This shaft carries the rotor of a drone motor, with the propeller on top. All heights are from the motor's mounting face.

- It runs in two bearings of 4 mm bore, at 0 to 4 and 14 to 18 mm, and must go through both by hand.
- The rotor's top has a 3.96 mm bore from 20 to 27.5 mm, which narrows to 3.8 mm before a flat floor at 28 mm. Shaft and rotor top stay together for good.
- Propeller thrust and a spring together lift the rotor with 21 N. The shaft has to hold it down against the lower bearing, through a 0.3 mm washer under that bearing, and must still come out for a bearing change.
- There is 4 mm of room below the mounting face, in an 8.3 mm hole.
- Speed up to 12,400 rpm, outdoors in dry weather.
- 120,000 a year.

A sliding fit in both bearings and a press fit in the rotor have to come from one diameter. At 3.99 mm the shaft has 0.01 mm of play in a 4 mm bearing and 0.03 mm of interference in the 3.96 mm bore, so it can be ground straight through without a step. Stainless 420 is turned soft, then hardened and ground, so that the sliding bearing rings don't wear it.

The upper end has a 1 mm long taper that leads it into the press fit, clears the bore's narrower end and leaves 7 mm of full grip. It stops on the bore's floor, which sets the length.

Below the bearing a groove of 3.2 mm diameter and 0.65 mm width takes a standard 0.6 mm E-clip, which comes off with a small tool. Its core of 8.0 mm² sees 21 / 8.0 = 2.6 MPa. Another 1.6 mm of shaft stands below the groove to back the clip, and the end stays within the room at 2.5 mm.

CAD program (build123d, mm):

```python
"""Motor shaft."""

from build123d import *

BEARING_BORE = 4
LEAD_IN = 0.3
SHAFT_PLAY = 0.01  # the shaft slides in both bearings: nothing is pressed through their balls, and the wave spring can shift the upper ring
SHAFT_D = BEARING_BORE - SHAFT_PLAY
SHAFT_FROM = -2.5
SHAFT_TO = 28
SHAFT_NOSE = 1
SHIM_T = 0.3
CLIP_GROOVE_D = 3.2
CLIP_T = 0.6
CLIP_GROOVE_W = 0.65
CLIP_Z = -SHIM_T - CLIP_T


def tube(outside, inside, height):
    with BuildPart() as ring:
        with BuildSketch():
            Circle(outside / 2)
            Circle(inside / 2, mode=Mode.SUBTRACT)
        extrude(amount=height)
    return ring.part


with BuildPart() as shaft:
    with BuildSketch(Plane.XZ):
        r, c = SHAFT_D / 2, LEAD_IN
        Polygon((0, SHAFT_FROM), (r - c, SHAFT_FROM), (r, SHAFT_FROM + c), (r, SHAFT_TO - SHAFT_NOSE), (r - c, SHAFT_TO), (0, SHAFT_TO), align=None)
    revolve(axis=Axis.Z)
    with Locations((0, 0, CLIP_Z)):
        add(tube(SHAFT_D + 1, CLIP_GROOVE_D, CLIP_GROOVE_W), mode=Mode.SUBTRACT)

result = shaft.part
```
